Inside the hinged cover of a busway switch, a flat catch keeps the cover shut while the switch is ON. We need the bracket that carries this catch on the cover: 2,000 a year, indoors.

Take the catch's upright pivot axis and its underside as datum; x runs right, y back from the cover, z up. The catch is 3 thick and turns on an 8 mm pivot, the shoulder of a rivet with a 6 mm tail. Its return spring pulls 15 N and is anchored at x 22, y 16, on a 4 mm grooved pin. The cover's inner face lies at y -14.5. It has two locating pegs, 3.5 across and 0.6 high, at x -2 and 14.5, z -9. Just above z 0 it also has a screwdriver slot, x 13 to 26, which must stay open.

A tug on the cover pulls the pivot backward, away from the cover, with 170 N. Moving parts of the switch begin at y 48.

The catch needs a level shelf and the cover an upright face to weld to, so the bracket is an angle: 3 mm S355, laser cut and bent once, coated together with the cover.

The shelf is 44 wide and reaches 23.5 mm behind the pivot. That takes in both the pivot and the spring's anchor, so the spring pulls within one part, and it stays well short of the moving parts at 48.

The foot turns down, 26 high. Turned up, it would cover the screwdriver slot, which begins just above the shelf. Two 3.7 mm holes in the foot fit over the cover's pegs and set the catch's position before welding. They are drilled after bending, from the front, in a jig set from the pivot's hole. That is one more operation, but their edges lie only 1 mm from the bend, which would pull them out of round if they were laser cut with the rest.

Even if only the foot's far end held, the tug would give 170 x 28 / (44 x 3² / 6) = 72 MPa, against a yield of 355. The pivot's hole is countersunk underneath, so that its rivet can be peened flush. Both holes in the shelf are plugged for coating: 0.1 mm of coat on each side would close the pivot's hole from 6.1 to 5.9 mm, too small for the rivet's 6 mm tail.

The part in OpenSCAD (millimetres):

```openscad
// Catch bracket. About the catch's pivot, with z = 0 at the shelf's underside, 3.1 below the catch's; its foot is welded over the cover's half shears.

$fn = 96;
eps = 0.01;

SHEET = 1.5;  // enclosure
PLATE = 3;  // the bracket
HINGE_T = 1.1;
WALL = SHEET + HINGE_T;  // from the cover's edge to the box
RELEASE_AT = [185.5, 221.5];
DIMPLE_D = 3.5;
DIMPLE_X = [164, 180.5];
DIMPLE_Z = 211;
PLATE_X = WALL + SHEET;
LINK_X = PLATE_X + PLATE + 0.1;  // less PLATE_X: how far the shelf's underside lies below the catch's
FORK_X = 162;
RIVET_SINK = 8.4;
TAIL_HOLE = 6.1;
POST_D = 4;
POST_SPAN = 32;
CATCH_PIVOT = [FORK_X + PLATE + 1, 16];
CATCH_Z = RELEASE_AT[1] - PLATE / 2;
CATCH_POST = [-10, 16];

// A flange that turns down from a sheet on z = 0; its bend begins at y = 0 and runs out along -y.
// r: the inside radius
module flange(wide, high, t, r) {
    translate([-wide / 2, 0, 0])
        rotate([90, 0, 90])
            linear_extrude(wide)
                polygon(concat(
                    [[1, 0], [1, t]],
                    [for (a = [90:3:180]) [(r + t) * cos(a), (r + t) * sin(a) - r]],
                    [[-r - t, t - high], [-r, t - high]],
                    [for (a = [180:-3:90]) [r * cos(a), r * sin(a) - r]]
                ));
}

BRACKET_POST = [CATCH_POST[0] + POST_SPAN, CATCH_POST[1]];
BRACKET_Z = CATCH_Z + PLATE_X - LINK_X;

cover = SHEET - CATCH_PIVOT[1];
left = -14;
wide = 44;
high = 32;
corner = 3;

module plate() {
    linear_extrude(PLATE)
        translate([left, cover + 2 * PLATE])
            hull() {
                square([wide, high - corner]);
                for (x = [corner, wide - corner])
                    translate([x, high - corner])
                        circle(corner);
            }
}

difference() {
    union() {
        plate();
        translate([left + wide / 2, cover + 2 * PLATE, 0])
            flange(wide, 26, PLATE, PLATE);
    }

    translate([BRACKET_POST[0], BRACKET_POST[1], -eps])
        cylinder(d = POST_D, h = PLATE + 2 * eps);

    // for the rivet's tail, sunk from below; this hole and the spring post's are plugged for coating
    translate([0, 0, -eps]) {
        cylinder(d = TAIL_HOLE, h = PLATE + 2 * eps);
        cylinder(r1 = RIVET_SINK / 2 + eps, r2 = 0, h = RIVET_SINK / 2 + eps);
    }

    // seats for the cover's dimples, drilled after bending
    for (x = DIMPLE_X)
        translate([x - CATCH_PIVOT[0], cover - eps, DIMPLE_Z - BRACKET_Z])
            rotate([-90, 0, 0])
                cylinder(r = DIMPLE_D / 2 + 0.1, h = PLATE + 2 * eps);
}
```
